This piece holds a lifting motor at the end of a cargo drone's arm. Datum: the rotor's axis, x outward, z = 0 on top of two saddles. These are 14 mm long and 74 mm wide, at x = -94 and -136, with M5 screws at y = ±30.5. The motor stands on top with a 100 mm foot, a 52 mm pilot and four M6 screws on a 74 mm circle at 45°. It breathes through four openings between radii 26.5 and 44 mm, parted by 13 mm spokes. Below hangs a controller, on M4 screws at (±32, ±41) with feet out to y = ±45.5. Covers are held by M4 screws from below at (25, ±60) and from above at (-115, ±18). Three 6.5 mm leads and a thin one rise at x = 62. The rotor pulls up with 610 N and adds a pulsing moment of 50 N m. 300 a year, used outdoors.

The motor's air has to pass through the plate that carries the rotor's moment, so the question is how to be stiff beside four large windows. At x = -32, beside a controller screw, the moment is 610 x 0.032 + 50 = 70 N m, and only about 26 mm of plate is left on each side. A flat 8 mm plate would see some 125 MPa there, pulsing with every turn. I put a rib 5 mm wide and 17 mm deep under each edge, which brings it to about 50 MPa. The highest stress is then about 65 MPa, at the front saddle's edge, where the moment has grown to 103 N m.

The ribs run from beside the front motor screws back to the saddles, and pass just outside these and the controller's feet. The leads rise through a 32 x 12 mm slot in the nose, ahead of the motor screws, where no thrust passes. A 26 x 22 mm window between the saddles saves weight.

Ribs and web in one piece call for milling from 7075 plate. All holes are square to it and are drilled in a jig.

The model, in build123d:

```python
"""Motor deck."""

import math
from build123d import *

CLEAR = {3: 3.4, 4: 4.5, 5: 5.5, 6: 6.6, 8: 9}  # clearance holes, ISO 273
SHELL_SCREW, CAP_SCREW = (25, 60), (-115, 18)
PILOT_D = 52
SHOULDER_D = 100
BASE_SCREW_R, BASE_WINDOW, SPOKE_W = 37, (26, 44), 13
SADDLE_X = (-136, -94)
CLAMP_Y = 30.5
DECK_T = 8
DECK_HALF = [(72, 20), (52, 26), (33, 67), (16, 67), (4, 52), (-30, 52), (-100, 43), (-145, 43)]
DECK_RIB, DECK_RIB_H, DECK_RIB_END, DECK_WINDOW = 5, 17, 34, (26, 22)  # a rib under each edge takes the rotor's pulsing moment past the air windows to the saddles
ESC_POST = (32, 41)
PHASE_X = 62
PHASE_SLOT = (32, 12)


def sin(a):
    return math.sin(math.radians(a))


def cos(a):
    return math.cos(math.radians(a))


def turned(x, y, a):
    return x * cos(a) - y * sin(a), x * sin(a) + y * cos(a)


def both(x, y):
    return [(x, y), (x, -y)]


def four(x, y):
    return [(x, y), (-x, y), (-x, -y), (x, -y)]


def holes(points, d):
    with Locations(*points):
        Circle(d / 2, mode=Mode.SUBTRACT)


def circle_of(r, count, start=0):
    return [turned(r, 0, start + 360 * k / count) for k in range(count)]


BASE_SCREWS = circle_of(BASE_SCREW_R, 4, 45)


def air_windows(inside):
    """Four windows between the spokes that carry the base's screws."""
    with BuildSketch() as windows:
        Circle(BASE_WINDOW[1])
        Circle(inside, mode=Mode.SUBTRACT)
        for a in (45, 135):
            Rectangle(SHOULDER_D, SPOKE_W, rotation=a, mode=Mode.SUBTRACT)
        fillet(windows.vertices().filter_by(lambda v: math.hypot(v.X, v.Y) > PILOT_D / 2), 6)
    return windows.sketch


CLAMP_SCREWS = [p for x in SADDLE_X for p in both(x, CLAMP_Y)]
DECK_TAPS = four(*ESC_POST) + both(*SHELL_SCREW) + both(*CAP_SCREW)


def deck_plan():
    with BuildSketch() as plan:
        Polygon(*DECK_HALF, *[(x, -y) for x, y in DECK_HALF[::-1]], align=None)
        fillet(plan.vertices().filter_by(lambda v: v.X > 0 or v.X < SADDLE_X[0]), 7)
    return plan.sketch


def deck_ribs():
    """Along both edges, from the tail to beside the front motor screws."""
    edge = [(DECK_RIB_END, DECK_HALF[-3][1]), *DECK_HALF[-3:-1], (DECK_HALF[-1][0] + 7, DECK_HALF[-1][1])]
    with BuildSketch() as ribs:
        Polygon(*edge, *[(x, y - DECK_RIB) for x, y in edge[::-1]], align=None)
        mirror(about=Plane.XZ)
    return ribs.sketch


plan, ribs, windows = deck_plan(), deck_ribs(), air_windows(PILOT_D / 2 - 1)
with BuildPart() as deck:
    with BuildSketch():
        add(plan)
        holes([(0, 0)], PILOT_D + 0.3)
        add(windows, mode=Mode.SUBTRACT)
        with Locations((PHASE_X, 0)):
            SlotOverall(*PHASE_SLOT, rotation=90, mode=Mode.SUBTRACT)
        with Locations((sum(SADDLE_X) / 2, 0)):
            RectangleRounded(*DECK_WINDOW, 7, mode=Mode.SUBTRACT)
        holes(BASE_SCREWS, CLEAR[6])
        holes(CLAMP_SCREWS, CLEAR[5])
        holes(DECK_TAPS, 4)
    extrude(amount=DECK_T)
    extrude(ribs, DECK_RIB_H, dir=(0, 0, -1))

result = deck.part
```
